This part carries the control gear of a measuring machine, which is wired on the bench and then slid into the cabinet through a side door.

Positions are in mm from the centre; y runs to the rear.

- Supports: six M5 posts, standing 10.5 above the cabinet floor, at x ±235 and y -345, 0, 345.
- M4 pairs: three drives at x 49 and 211, y 5, 75 and 145; two supplies at x 59 and 201, y -135 and -275; controller at x -226 and -24, y 75; filter at x -191 and -109, y 295; switchgear rail at x -15 and 215, y 295.
- Circuit board: four M3 posts at (-125 ±55, -135 ±40).
- Main earth: M5 at (-215, 235), on bare metal.
- Door opening: 800 long between its posts.
- Load: about 5 kg of gear. Units must be changeable from above.
- Dry cabinet, 200 a year.

The gear is light, so access and earthing shape this part more than strength does. A flat sheet of 500 x 730 x 2 mm holds everything and passes the 800 mm opening with 70 mm to spare. Six M5 clearance holes match the posts.

Nobody can reach underneath once it is in the cabinet, so the threads must belong to the plate. I use pressed-in clinch nuts: sixteen holes of 5.4 mm for M4 and one of 6.4 mm for the M5 earth. Four 4.2 mm holes take the board's posts. The 10.5 mm below the plate clears nuts and screw tips.

Galvanised sheet needs no paint, so the earth tag lies on conducting metal without masking or scraping. Everything is in one plane, so the laser makes outline and holes in one pass and there is nothing to bend. The corners are rounded to 6 mm.

CAD program (build123d, mm):

```python
"""Electrics plate, about the centre of its top face. The y of each _AT value counts from a point PLATE_Y in front of that centre."""

from build123d import *

SIDES = (-1, 1)
CLEAR = {2.5: 2.9, 3: 3.4, 4: 4.5, 5: 5.5, 6: 6.6, 8: 9, 10: 11, 12: 13.5, 16: 17}
CLINCH = {3: (4.2, 6.3, 1.5), 4: (5.4, 7.9, 2), 5: (6.4, 8.7, 2)}  # hole, body, height
PLATE_W = 500
PLATE_L = 730
PLATE_Y = 195
PLATE_T = 2
PLATE_HOLES = [(s * 235, y) for s in SIDES for y in (-345, 0, 345)]
EAR = 6  # from a unit's end to its screw
SERVO_DRIVE, SERVO_DRIVE_AT = (150, 40, 130), [(130, y) for y in (200, 270, 340)]
CONTROLLER, CONTROLLER_AT = (190, 120, 36), (-125, 270)
SUPPLY, SUPPLY_AT = (130, 98, 30), [(130, 60), (130, -80)]
FILTER, FILTER_AT = (70, 50, 30), (-150, 490)
DIN_AT = (100, 490)
DIN_HOLES = 230
EARTH_AT = (-215, 430)
BOARD_AT = (-125, 60)
BOARD_HOLES = (110, 80)


def square(a, b=None):
    return [(i * a / 2, j * (b or a) / 2) for i in SIDES for j in SIDES]


UNITS = [(SERVO_DRIVE, at) for at in SERVO_DRIVE_AT] + [(SUPPLY, at) for at in SUPPLY_AT] + [(CONTROLLER, CONTROLLER_AT), (FILTER, FILTER_AT)]
UNIT_SCREWS = [(x + s * (size[0] / 2 + EAR), y) for size, (x, y) in UNITS for s in SIDES]
DIN_SCREWS = [(DIN_AT[0] + s * DIN_HOLES / 2, DIN_AT[1]) for s in SIDES]
BOARD_SCREWS = [(BOARD_AT[0] + x, BOARD_AT[1] + y) for x, y in square(*BOARD_HOLES)]

with BuildPart() as plate:
    with BuildSketch():
        RectangleRounded(PLATE_W, PLATE_L, 6)
        with Locations(*PLATE_HOLES):
            Circle(CLEAR[5] / 2, mode=Mode.SUBTRACT)
        with Locations((0, -PLATE_Y)):
            with Locations(*UNIT_SCREWS, *DIN_SCREWS):
                Circle(CLINCH[4][0] / 2, mode=Mode.SUBTRACT)
            with Locations(*BOARD_SCREWS):
                Circle(CLINCH[3][0] / 2, mode=Mode.SUBTRACT)
            with Locations(EARTH_AT):
                Circle(CLINCH[5][0] / 2, mode=Mode.SUBTRACT)
    extrude(amount=-PLATE_T)

result = plate.part
```
